An air gripper's cylinders are closed at each end by a cover that also guides the shaft. Measure from the cover's outer face, inward.
- Body: 24 mm bore down to 1.3 mm, a lead-in to 2 mm, then 22 mm bore past the cover. A plate and circlip hold the outer face.
- Shaft: 10 mm, sliding 25 mm, 60 cycles a minute. It runs in a bush 10 x 12 x 8 and presses on it sideways with up to 190 N.
- Rod seal: 10 x 14 x 3.2, at the outer face.
- End stop: urethane ring 15 x 11 x 2, its striking face 16 mm in. It must stay put without glue.
- Air at up to 0.6 MPa enters through the 22 mm wall between 11 and 15 mm in and must get past the cover's inner end.
- Make 800 a year.

Guiding comes first: the bush has to sit inside the length that the body centres. The pilot is 21.94 mm in diameter and 11.3 mm long, and the whole 8 mm bush lies within it. A 23.8 mm flange, 1.2 mm thick, sits in the wider bore and takes the air load to the circlip.

I turn it from 6061-T6 bar: pilot, O-ring groove and bush seat in one chucking so that they run true, flange face and seal pocket in a second. The groove is 2 mm wide with a 19.6 mm floor, for a 1.5 mm cord.

The inner 2.5 mm is reduced to 17.5 mm, which leaves a 2.25 mm gap all round for the air. The stop ring sits 1 mm deep in a dovetail that narrows from 15 to 14.5 mm at its mouth, so the lip grips it. Between bush and seal stands a 1 mm wall, bored 10.6 mm to clear the shaft.

CAD program (CadQuery, mm):

```python
"""Rod cover. The face toward the piston is z = 0. The air passes round its nose."""

import math
import cadquery as cq

EDGE = 0.3  # edge break
SEAL_LEAD, LEAD_ANGLE = 0.4, 30  # cone that leads a seal into its bore
CLIP = dict(bore=24)
SEAT_D = 22
COVER_L, COVER_NOSE_D, COVER_NOSE_L = 15, 17.5, 2.5  # the pilot is 11.3 long and has the bush within it
COVER_PLAY = 0.06  # in the body's bore as machined; hard anodising then closes that bore by 0.025. The cover stays bare
FLANGE_T, FLANGE_PLAY, COVER_FLOAT = 1.2, 0.2, 0.1  # the float lets the circlip seat
GLAND_DEPTH = 1.2
GLAND_W = 2
BUSH_D = 12
BUMPER_D = 15
BUMPER_SEAT, BUMPER_MOUTH = 1, 14.5  # a dovetail whose lip bites into the bumper
ROD_SEAL_D = 14
ROD_SEAL_POCKET, BUSH_STOP, ROD_WAY_D = 3.5, 1, 10.6  # the wall between seal and bush, and its bore
BUSH_END = COVER_L - ROD_SEAL_POCKET - BUSH_STOP


def tan(degrees):
    return math.tan(math.radians(degrees))


def gland_at(start, length):
    """The middle of a cover's O-ring groove: halfway along the part of its pilot that lies in the true bore."""
    return (start + length - FLANGE_T - COVER_FLOAT - SEAL_LEAD / tan(LEAD_ANGLE)) / 2


def cover_rim(d, start, length):
    """Half outline of a cover's outside, from the start of its pilot: lead-in, O-ring groove, flange."""
    pilot, gland, flange, under = (d - COVER_PLAY) / 2, d / 2 - GLAND_DEPTH, (CLIP["bore"] - FLANGE_PLAY) / 2, length - FLANGE_T
    groove = gland_at(start, length) - GLAND_W / 2
    return [
        (pilot - EDGE, start),
        (pilot, start + EDGE),
        (pilot, groove),
        (gland, groove),
        (gland, groove + GLAND_W),
        (pilot, groove + GLAND_W),
        (pilot, under),
        (flange, under),
        (flange, length),
    ]


outside = [
    (COVER_NOSE_D / 2, 0),
    (COVER_NOSE_D / 2, COVER_NOSE_L),
    *cover_rim(SEAT_D, COVER_NOSE_L, COVER_L),
]

# from the rod seal's mouth down to the bumper's
inside = [
    (ROD_SEAL_D / 2 + EDGE, COVER_L),
    (ROD_SEAL_D / 2, COVER_L - EDGE),
    (ROD_SEAL_D / 2, COVER_L - ROD_SEAL_POCKET),
    (ROD_WAY_D / 2, COVER_L - ROD_SEAL_POCKET),
    (ROD_WAY_D / 2, BUSH_END),
    (BUSH_D / 2, BUSH_END),
    (BUSH_D / 2, BUMPER_SEAT + EDGE),
    (BUSH_D / 2 + EDGE, BUMPER_SEAT),
    (BUMPER_D / 2, BUMPER_SEAT),
    (BUMPER_MOUTH / 2, 0),
]

result = (
    cq.Workplane("XZ")
    .polyline(outside + inside)
    .close()
    .revolve(360, (0, 0, 0), (0, 1, 0))
)
```
